- Middle ring of three that hold a porcelain bushing on a cabinet roof. It keeps the porcelain central and sets how far the top ring can be drawn down.
- Datum: the bushing's axis and the roof's outer face.
- The ring below ends at height 16.5 mm. The top ring is 140 mm outside, with its edges chamfered by 1 mm.
- The porcelain's collar is 104 mm in diameter and reaches up to 28.2 mm. It must not be pinched sideways.
- A rubber cushion, 3 mm thick when free, lies on the collar under the top ring. It should be squeezed by 15 to 30%.
- Four M10 studs on a 123 mm circle pass through, and their nuts pull with about 6 kN each.
- The stud in the middle carries 400 A of alternating current for 10 s, and 15 A without end. Outdoors.

Metal has to meet metal before the porcelain is overloaded, so height is the size that counts. At 14 mm the ring's top face is at 16.5 + 14 = 30.5 mm. That leaves 2.3 mm for the cushion, a squeeze of 23%.

The bore is 108 mm, 2 mm clear of the collar all round, which centres it well enough without touching hard. Four 11 mm holes take the studs and leave 2 mm of metal toward the bore. The outside is 150 mm, with its edges chamfered by 1 mm.

A steel ring round an alternating current warms up by magnetisation, but here that hardly counts: some 7 W at 400 A make 70 J in 10 s, which heats 0.9 kg of steel by about 0.2 K. The weather decides. Plain steel would rust, and aluminium 6061 stands it. The nuts' 24 kN spread over some 5,400 mm² of contact with the top ring is about 4.4 MPa, so it won't creep. Both faces are turned, which keeps the height true, and the holes are drilled.

The model, in build123d:

```python
"""Centring ring. z = 0 is its underside, 16.5 mm above the roof's outer face."""

from math import cos, radians, sin
from build123d import *

TANK_CIRCLE = 123
TANK_BOLT = 11
CENTRING_RING = (150, 108, 14)
EDGE = 1
UP = (Align.CENTER, Align.CENTER, Align.MIN)
CORNERS = [(-1, -1), (1, -1), (1, 1), (-1, 1)]


def four(across, along, u=0, v=0):
    return [(u + a * across / 2, v + b * along / 2) for a, b in CORNERS]


def circle_of_four(d, u=0, v=0):
    return four(d * cos(radians(45)), d * sin(radians(45)), u, v)


def ring(outside, bore, height, edge=0):
    with BuildPart() as body:
        Cylinder(outside / 2, height, align=UP)
        if edge:
            chamfer(body.edges().filter_by(GeomType.CIRCLE), edge)
        Hole(bore / 2)
    return body.part


sizes = CENTRING_RING

with BuildPart() as body:
    add(ring(*sizes, EDGE))
    with Locations(*circle_of_four(TANK_CIRCLE)):
        Hole(TANK_BOLT / 2)

result = body.part
```
